We need the glowing rim between a liquid handler's housing and its top panel; 150 a year. It shows the machine's state and keeps two thin housing shells in shape.

Datum: the housing's middle, at the shells' top edge.
- Shells: 523 x 240 mm outside, corners R30, 1.52 mm thick.
- Top panel: 512.6 x 229.6 x 3 mm, underside at the datum height. Its M3 screws at (±242, ±100) and (0, ±105) go through the rim into nuts below.
- Frame: two faces 6 mm below the datum, with M4 screws at (±235, 0).
- LED strip: 4 mm wide, 1.2 mm thick, all round, with leads arriving from below at x = 190 and 202 near the rear edge.

A drive screw's end comes up to 3.5 mm below the datum and sweeps x = ±145 at y = 62.5. Indoor use; no load beyond the screws.

The rim must spread light, so it is opal acrylic, routed from sheet: first the spigot, then the panel's seat and the LED groove.

It is 9 mm high. The lower 6 mm is a spigot that reaches down to the frame and fits inside the shells with 0.3 mm all round, which holds the thin sheet in shape. The upper 3 mm is a lip, 5 mm wide, that covers the shells' edges and ends flush with the top panel, 0.2 mm from it.

The LED strip stands in a groove 4.6 mm wide and 4.4 mm deep, just behind the lip. Stuck to the inner wall, it shines outward into the acrylic, and the panel closes the groove. A 1.6 mm floor remains, with two 3.4 mm holes for the leads.

The middle is open, 452 x 196 mm, so the drive screw's end passes freely. The frame left round it still holds all eight screws.

The model, in FreeCAD:

```python
"""Light rim; z = 0 is the spigot's underside, 6 mm below the datum. The LED strip stands in a groove just behind the lip and shines outward into it; the spigot holds the shells in shape."""

import FreeCAD as App
import Part
from FreeCAD import Vector

SIDES = (1, -1)


def corners(x, y):
    return [(x, y), (-x, y), (-x, -y), (x, -y)]


CLEAR = {2.5: 2.9, 3: 3.4, 4: 4.5, 5: 5.5, 6: 6.6}
SHEET = 1.52
HEIGHT = 403
SHELL_W = 523
SHELL_D = 240
SHELL_R = 30
SHELL_TOP = 400
RIM_W, RIM_UNDER, RIM_WINDOW = 5, 394, (452, 196, 10)
LED_GROOVE_W = 4.6
LED_GROOVE_DEPTH = 4.4
LED_LEADS = (202, 190)
LED_Z, LED_Y = SHELL_TOP - LED_GROOVE_DEPTH, SHELL_D / 2 - RIM_W - LED_GROOVE_W / 2
PANEL_T = 3
PANEL_SCREWS = [*corners(242, 100), (0, 105), (0, -105)]
UPRIGHT_X = 235


def holes(points, d, depth):
    """Flat-bottomed or through holes that enter at points, in the underside."""
    return [Part.makeCylinder(d / 2, depth, Vector(x, y, 0)) for x, y in points]


def panel(width, depth, radius, z, thickness):
    """A centred plate with rounded corners; z is its underside."""
    box = Part.makeBox(width, depth, thickness, Vector(-width / 2, -depth / 2, z))
    upright = [e for e in box.Edges if abs(e.CenterOfMass.z - z - thickness / 2) < 1e-4]
    return box.makeFillet(radius, upright)


def housing_plan(inset, z, thickness):
    return panel(SHELL_W - 2 * inset, SHELL_D - 2 * inset, SHELL_R - inset, z, thickness)


height, inset = HEIGHT - RIM_UNDER, SHEET + 0.3
spigot_h = SHELL_TOP - RIM_UNDER

spigot = housing_plan(inset, 0, spigot_h)
lip = housing_plan(0, height - PANEL_T, PANEL_T).cut(housing_plan(RIM_W, height - PANEL_T, PANEL_T))
window = panel(*RIM_WINDOW, 0, height)

groove_z = spigot_h - LED_GROOVE_DEPTH
groove = housing_plan(RIM_W, groove_z, LED_GROOVE_DEPTH).cut(
    housing_plan(RIM_W + LED_GROOVE_W, groove_z, LED_GROOVE_DEPTH)
)

part = spigot.fuse(lip).removeSplitter()
part = part.cut(window).cut(groove)
for hole in (
    holes([(x, LED_Y) for x in LED_LEADS], CLEAR[3], LED_Z - RIM_UNDER)
    + holes(PANEL_SCREWS, CLEAR[3], height)
    + holes([(s * UPRIGHT_X, 0) for s in SIDES], CLEAR[4], height)
):
    part = part.cut(hole)

result = part.removeSplitter()
Part.show(result)
```
